- Turns an aircraft's tail wheel when the rudder moves. Two springs link it to a bar under the rudder.
- Datum: the steering axis. The part sits on top of a bush and turns with a 5 mm steel post, which has a flat 0.4 mm deep on its aft side.
- Springs: one each side, 20 mm from the axis to match the bar, 9 mm across the coils, with hooks of 1.2 mm wire. Each pulls up to 40 N, forward and 30° upward.
- Stop: a flat face 10.4 mm ahead of the axis and 20 mm wide, centred, 3.9 mm high from this part's underside. The wheel must stop at 30° each way.
- Scrubbing tyres press the part against that stop with about 0.7 N m.
- Outdoors, on grass. 150 a year.

Strength hardly matters here. At the hub a 40 N pull makes 40 x 12 = 480 N mm in an arm of 8 x 6 mm, which is about 12 MPa. The stop and the set screw decide the sizes.

The arm's width sets the lock angle. With the stop's corners 10 mm off centre, an arm 8 mm wide touches at 30°: (4 + 10 x sin 30°) / cos 30° = 10.4 mm, which is where the face lies. The hub is 16 mm across, so it turns clear of that face by 2.4 mm.

A 6 mm plate leaves 1.5 mm above and below an M3 set screw, which enters from the aft side and bears on the post's flat. The hub gives that thread over 5 mm of length.

The spring eyes are 4 mm wide for the sake of the hooks. A round hook as wide as its 9 mm coil has a radius of 3.3 mm inside and 4.5 mm outside, so to curve through 6 mm of plate it needs 4.5 - √(3.3² - 3²) = 3.1 mm. A 3 mm eye would be 0.1 mm too tight; 4 mm gives the hook 0.9 mm of play and still leaves 2 mm of metal round each eye.

I laser-cut the blank from 6061 and finish the 5.1 mm pivot hole and the spring eyes on the mill, so the hole fits the post closely. The piece is anodised against damp grass.

The part in FreeCAD (millimetres):

```python
"""Tiller. The steering springs hook into its eyes; at full lock an arm meets the stop.

The steering axis is Z, X points aft, and z = 0 is the middle of the plate's thickness.
"""

import math

import FreeCAD as App
import Part
from FreeCAD import Vector

TAIL_WIRE = 5
TILLER_HUB = 16
TILLER_END = 8
TILLER = 6
STEERING_ARM = 20
STEERING_EYE = 4  # lets a spring's round hook curve through the plate


def bore(place, direction, diameter, depth=8):
    """A cutter for a hole through a wall."""
    return Part.makeCylinder(diameter / 2, 2 * depth, place - direction * depth, direction)


BUSH_BORE = TAIL_WIRE + 0.1

# The outline: the hub's two flanks, and an arm with a round end on each side
z = -TILLER / 2
hub = TILLER_HUB / 2
end = TILLER_END / 2
root = math.sqrt(hub**2 - end**2)  # where the arms' sides meet the hub

outline = Part.Wire([
    Part.Arc(Vector(end, -root, z), Vector(hub, 0, z), Vector(end, root, z)).toShape(),
    Part.LineSegment(Vector(end, root, z), Vector(end, STEERING_ARM, z)).toShape(),
    Part.Arc(
        Vector(end, STEERING_ARM, z),
        Vector(0, STEERING_ARM + end, z),
        Vector(-end, STEERING_ARM, z),
    ).toShape(),
    Part.LineSegment(Vector(-end, STEERING_ARM, z), Vector(-end, root, z)).toShape(),
    Part.Arc(Vector(-end, root, z), Vector(-hub, 0, z), Vector(-end, -root, z)).toShape(),
    Part.LineSegment(Vector(-end, -root, z), Vector(-end, -STEERING_ARM, z)).toShape(),
    Part.Arc(
        Vector(-end, -STEERING_ARM, z),
        Vector(0, -STEERING_ARM - end, z),
        Vector(end, -STEERING_ARM, z),
    ).toShape(),
    Part.LineSegment(Vector(end, -STEERING_ARM, z), Vector(end, -root, z)).toShape(),
])
tiller = Part.Face(outline).extrude(Vector(0, 0, TILLER))

for y in (-STEERING_ARM, STEERING_ARM):
    tiller = tiller.cut(bore(Vector(0, y, 0), Vector(0, 0, 1), STEERING_EYE))
tiller = tiller.cut(bore(Vector(0, 0, 0), Vector(0, 0, 1), BUSH_BORE))
tiller = tiller.cut(bore(Vector(TILLER_HUB / 2, 0, 0), Vector(1, 0, 0), 3, TILLER_HUB / 2))

result = tiller
Part.show(result)
```
